The front of a robot's tool head needs a piece that holds the flange's bearing in place and keeps dirt out. Datum: the tool axis and the bearing's front face; distances run forward.

- Crossed roller bearing with a split outer ring of 100 mm. The outer ring must be clamped; the inner ring turns.
- Housing: 100 mm bore, front face at 2 mm, body 120 mm across.
- Eight M4 screws, evenly spaced on 110 mm, pass through the housing into the head behind.
- The turning flange is 80 mm across from 3 mm onward, and its tool face is at 20 mm.
- Lip seal on the flange: 80 × 92 × 7 mm.
- Stay behind 15 mm, so that tools wider than the flange clear it.
- Tilting load through the bearing: 56 N m at peak.
- Dust and dry chips outside, grease inside.
- Quantity: 400 a year.

Clamping, centring and sealing all lie round one axis, so a single turned ring does all three. It is cut from 6061-T6 tube, and a jig places its eight 4.5 mm holes.

A spigot of 99.96 mm enters the housing bore and bears on the outer ring. It is 2.3 mm long where the housing leaves 2 mm, so the rim stays 0.3 mm clear and the screws' force goes into the bearing. As the rim doesn't touch, liquid gasket round the spigot seals this joint. The 88 mm bore clears the flange by 4 mm all round.

The rim is 120 mm across and 4.7 mm thick. At 56 N m the most loaded screw sees 4 × 56 / (8 × 0.11) = 255 N, little for an M4.

A 98 mm collar carries the seal in a pocket 92 mm wide and 7 mm deep. It leaves 2.5 mm beside the screw heads. The ring ends at 13 mm, behind the limit for wide tools.

CAD program (OpenSCAD, mm):

```openscad
// Bearing retainer. z runs forward along the tool axis from the wrist centre; the bearing's front face, the brief's datum, is at z = 118.

$fn = 192;

LEAD = 0.5;  // lead-in chamfer of seats
SLIP = 0.04;
CLEAR = 4.5;  // M4 clearance
HEAD_R = 60;
HEAD_FRONT = 120;
ROLLER_D = 100;
HEAD_CIRCLE = 110;
HEAD_SCREWS = 8;
RETAINER_T = 5;
COLLAR_R = 49;
COLLAR_H = 11;
// the retainer's spigot bears on the roller bearing, and its rim stays clear of the housing
ROLLER_SUNK = 2;
CLAMP_GAP = 0.3;
FRONT_SEAL_D = 92;
FRONT_SEAL_W = 7;
eps = 0.01;

function unit(v) = v / norm(v);

// A profile of (diameter, height) as (radius, height), with its chamfers drawn out.
function contour(profile) =
    let (n = len(profile), corners = [for (p = profile) [p[0] / 2, p[1]]])
    [for (k = [0 : n - 1])
        let (c = corners[k], before = corners[(k + n - 1) % n], after = corners[(k + 1) % n])
        each (len(profile[k]) > 2
            ? [c + unit(before - c) * profile[k][2], c + unit(after - c) * profile[k][2]]
            : [c])];

// Revolves a profile of (diameter, height) about z; a third number chamfers that corner.
module lathe(profile) {
    rotate_extrude() polygon(contour(profile));
}

// Clearance holes on the bolt circle, through the rim.
module retainer_holes() {
    for (k = [0 : HEAD_SCREWS - 1])
        rotate([0, 0, (k + 0.5) * 360 / HEAD_SCREWS])
            translate([HEAD_CIRCLE / 2, 0, HEAD_FRONT])
                cylinder(d = CLEAR, h = RETAINER_T + eps);
}

ROLLER_FRONT = HEAD_FRONT - ROLLER_SUNK;
SEAL_AT = HEAD_FRONT + COLLAR_H - FRONT_SEAL_W;
RETAINER = [
    [ROLLER_D - 12, ROLLER_FRONT, LEAD],
    [ROLLER_D - SLIP, ROLLER_FRONT, LEAD],
    [ROLLER_D - SLIP, HEAD_FRONT + CLAMP_GAP],
    [2 * HEAD_R, HEAD_FRONT + CLAMP_GAP, LEAD],
    [2 * HEAD_R, HEAD_FRONT + RETAINER_T, LEAD],
    [2 * COLLAR_R, HEAD_FRONT + RETAINER_T],
    [2 * COLLAR_R, HEAD_FRONT + COLLAR_H, 1],
    [FRONT_SEAL_D, HEAD_FRONT + COLLAR_H, LEAD],
    [FRONT_SEAL_D, SEAL_AT],
    [ROLLER_D - 12, SEAL_AT]
];

difference() {
    lathe(RETAINER);
    retainer_holes();
}
```
